The end of a vacuum bellows is a thin 316L cuff, which would flex and crack where it is sealed to its flange. Design the part that holds it still from inside.

Take the cuff's cut end as datum. The cuff is 150 mm inside, within 0.06 mm, with a wall of 0.2 ± 0.01 mm. It lies in a rigid seat of 150.4 ± 0.015 mm, which is 3.4 mm long with its far edge rounded. The first fold starts at 3.8 mm and must stay free. Seat and cuff end flush at the datum, where they are fused together from the vacuum side, with a seat edge 1 mm wide.

The cuff must have no gap at any mix of tolerances. No gas may be shut in, and a bore of at least 140 mm must stay open. The joint sees a 2,300 N axial pull, 50,000 strokes and a 150 °C bake-out. We need 800 a year, two per bellows.

A plain ring, fitted cold, clamps the cuff all round as it warms. Its outside is 150.08 mm, which is 0.08 mm tight. Held within 0.015 mm, it is still 0.03 mm tight in the loosest seat with the thinnest ply. In the tightest it is squeezed by 0.13 mm, or at most 0.13 / 150 × 193,000 = 167 MPa, just under annealed yield.

It is made of 316L like the cuff, so that it can join the same weld. The 148 mm bore leaves a wall of 1.04 mm, about as wide as the seat's edge. The length of 3.4 mm matches the seat and stops short of the fold. A 0.5 mm radius on the outer edge at the far end leads the ring in and gives the ply no sharp corner to bend over. The slit beneath opens there to the bore, so no gas is shut in.

Turning from tube, outside and bore in one chucking, holds the fit. Dry ice shrinks the ring by about 0.2 mm, enough to slip in without scraping.

CAD program (FreeCAD, mm):

```python
"""Weld collar. Weld face on z = 0, lead-in on top."""

import FreeCAD as App
import Part
from FreeCAD import Vector

FLANGE_T = 10
BORE = 150
FOLDS = 16  # whole convolutions; the dies leave crests and roots flat for 4 mm
PITCH = 10
TRIM = 3.1  # the half fold that is formed beyond each cuff and turned away
LENGTH = 204  # face to face
HUB_L = 13.5
LIP_T = 1  # width of the lip's weld face, and of the collar's
LIP_R = 0.5  # lead-in on lip and collar, where the ply leaves them
COLLAR_TIGHT = 0.08  # interference on the diameter
FLANGE_L = FLANGE_T + HUB_L
COLLAR_D = BORE + COLLAR_TIGHT
COLLAR_BORE = BORE - 2 * LIP_T
FORMED_L = (FOLDS + 1) * PITCH
WELD_DEPTH = (LENGTH - FORMED_L) / 2 + TRIM
LAP = FLANGE_L - WELD_DEPTH

collar = Part.makeCylinder(COLLAR_D / 2, LAP).cut(
    Part.makeCylinder(COLLAR_BORE / 2, LAP + 2, Vector(0, 0, -1))
)
top_edges = [e for e in collar.Edges if e.CenterOfMass.z > LAP - 0.01]
collar = collar.makeFillet(LIP_R, [max(top_edges, key=lambda e: e.Length)])

result = collar
Part.show(result)
```
